In the hollow joint of a robot arm, a slow output flange surrounds a fast motor shaft. This piece closes the flange's bore, holds the shaft's front bearing and anchors the cables. Take z = 0 on the joint's front face, with z running toward the motor.

- Output flange: 99 mm recess with its floor at z = 2.5, then an 83 mm bore; four M3 threads on a 91 mm circle, the first at 0°.
- Bearing 35 x 47 x 7 mm from z = 8 to 15, with a wave spring in front of it, 1 mm high when fitted.
- A glued centre tube, 25 mm outside and 23 mm inside, starts at z = 1.5.
- A rubber cable grommet, 22 x 12 mm oblong, needs a 4 mm thick seat that stops it turning.
- The reducer's wave generator starts at z = 16.
- The rotor weighs under 2 kg and turns at up to 3,600 rpm; its centre must be adjustable at assembly.
- Grease must stay behind the piece.
- Yearly need: 400.

Loads are small; what counts is that the bearing and the tube share one axis. I turn both seats in 6061, then mill the oblong hole and drill the four screw holes.

A 3 mm flange, 98.5 mm across, lies in the recess on sealant, which keeps the grease in. Its pilot is 0.06 mm smaller than the bore: the carrier finds its centre while the motor is turned by hand, and only then are the screws tightened.

The hub is 53 mm across, which leaves 3 mm round the bearing. Its bore is 8 mm deep, for the bearing and its spring, and it ends at z = 15, 1 mm short of the wave generator.

The tube sits 5.5 mm deep in a 25.04 mm bore. In front of it a 4 mm web takes the grommet, and the oblong hole keeps that from turning when the cables twist. The web stands 2 mm proud of the flange as a 28 mm boss.

The model, in CadQuery:

```python
"""Bearing carrier 32."""

import cadquery as cq

FIT = 0.04  # the glued seat's bore is so much over the tube
LEAD = 0.5  # lead-in chamfer
EDGE = 0.3  # broken edge
CLEARANCE = {3: 3.4, 4: 4.5, 5: 5.5, 6: 6.6, 8: 9}
PILOT = 1.5  # height of the pilots between stacked pieces
ROLLER_W = 8  # slim crossed roller bearings
BALL_W = 7
SPRING_H = 1  # wave spring, fitted
CARRIER_SEAT, CARRIER_T, CARRIER_PILOT, CARRIER_WALL = 2.5, 3, 2, 3  # the bearing carrier, which shuts the output flange's bore in front of the wave generator
CARRIER_SCREWS = (3, 8, 4)
CARRIER_FIT = 0.06  # comes off its pilot: it finds its centre while the motor is turned, and is then screwed tight
GROMMET_SEAT = 4

tube, ball_od = 25, 47
length, width = 22, 12  # grommet
join_d, join_wall = 115, 8
plate_t = 7
hub_pilot = 88

throat = hub_pilot - 5  # the bore of output flange and inner clamp plate, which the wave generator passes
recess = join_d - 2 * join_wall
carrier_pcd = (throat + recess) / 2
z_hub = plate_t + PILOT + ROLLER_W
z_front_ball = z_hub - PILOT - BALL_W
z_tube = z_front_ball - 6.5
z_web = z_tube - GROMMET_SEAT  # the bearing carrier's front

boss, rim, pilot, hub = length + 2 * CARRIER_WALL, recess - LEAD, throat - CARRIER_FIT, ball_od + 2 * CARRIER_WALL
front, z_pilot, z_ball, z_spring = CARRIER_SEAT - CARRIER_T, CARRIER_SEAT + CARRIER_PILOT, z_hub - PILOT, z_front_ball - SPRING_H

# Flange, pilot, bearing hub and front boss
carrier = (
    cq.Workplane("XY", origin=(0, 0, front))
    .circle(rim / 2).extrude(CARRIER_T)
    .edges("%CIRCLE").chamfer(EDGE)
    .faces(">Z").workplane().circle(pilot / 2).extrude(CARRIER_PILOT)
    .faces(">Z").edges().chamfer(LEAD)
    .faces(">Z").workplane().circle(hub / 2).extrude(z_ball - z_pilot)
    .faces(">Z").edges().chamfer(EDGE)
    .faces("<Z").workplane().circle(boss / 2).extrude(front - z_web)
    .faces("<Z").edges().chamfer(EDGE)
)

# Seat of the ball bearing and its wave spring
carrier = (
    carrier.faces(">Z").workplane().circle(ball_od / 2).cutBlind(z_spring - z_ball)
    .faces(">Z").edges(cq.selectors.RadiusNthSelector(0)).chamfer(LEAD)
)

# Glued seat of the centre shaft
tube_seat = cq.Workplane("XY", origin=(0, 0, z_tube)).circle((tube + FIT) / 2).extrude(z_spring - z_tube)
carrier = (
    carrier.cut(tube_seat)
    .edges(cq.selectors.BoxSelector((-tube, -tube, z_spring - 0.1), (tube, tube, z_spring + 0.1), boundingbox=True))
    .edges(cq.selectors.RadiusNthSelector(0)).chamfer(LEAD)
)

# Grommet slot
grommet = cq.Workplane("XY", origin=(0, 0, z_web)).slot2D(length, width, 90).extrude(GROMMET_SEAT + EDGE)

# Screw holes
screws = (
    cq.Workplane("XY", origin=(0, 0, front))
    .polarArray(carrier_pcd / 2, 0, 360, CARRIER_SCREWS[2])
    .circle(CLEARANCE[CARRIER_SCREWS[0]] / 2).extrude(CARRIER_T)
)

result = carrier.cut(grommet).cut(screws)
```
